This part is the outer half of a telescopic strut under the patient's thigh, one each side. Datum: the axis of a link pivot on its outer side; distances run along the strut, plus toward the hip.

- A 12 mm rod slides inside. Its foot-end tip stands anywhere from −143 to +37 mm, and at least 40 mm must stay held. With the strut shortest, the rod's bend begins at +90.
- A locking plunger, M10 × 1, sits in a boss on the outer side at +46; its nose reaches the rod.
- The link pivot's boss, with an M6 thread, sits at 0.
- A 4 mm plate will be welded on top near the foot end, needing 26 mm of seat. It carries a pin at −160, 38 mm above the axis.

The push is 530 N, from that pin to a hip pin 40 mm below the axis, between +116 and +296. Wiped daily. 600 a year.

A rod that slides and sometimes comes out at the far end asks for an open tube. I use stainless 304, 16 × 1.8 mm: its 12.4 mm bore gives the rod 0.4 mm of play.

The hip end is at +84. That holds 47 mm of the rod at the longest setting and stays 6 mm short of the rod's bend at the shortest. The foot end is at −112, with the plate's seat on the last 27 mm.

The push runs up to 30 mm off the axis at the foot end, which makes 16 N m. On a section modulus of 257 mm³ that is 62 MPa.

Two holes go through the outer wall only: 6.5 mm at the pivot and 10.5 mm at the plunger. Each is 0.5 mm over its thread, so the wall stays clear of it. The tube is sawn, drilled in a jig, and polished after its bosses are welded on.

The model, in CadQuery:

```python
"""Lower tube."""

import cadquery as cq

THIGH_D = 16
TUBE_WALL = 1.8
LOWER_FROM, LOWER_TO, THIGH_KNOB = -112, 84, 46
PLUNGER_D = 10
BOSS_THREAD = 6
THREAD_WAY = 0.5

LOWER_HOLES = [(0, BOSS_THREAD + THREAD_WAY), (THIGH_KNOB, PLUNGER_D + THREAD_WAY)]
diameter = THIGH_D
wall = TUBE_WALL
start = LOWER_FROM
end = LOWER_TO
holes = LOWER_HOLES

tube = (
    cq.Workplane("YZ")
    .workplane(offset=start)
    .circle(diameter / 2)
    .circle(diameter / 2 - wall)
    .extrude(end - start)
)
for x, size in holes:
    # through the +Y wall only
    tube = tube.cut(
        cq.Workplane("XZ").center(x, 0).circle(size / 2).extrude(-diameter)
    )

result = tube
```
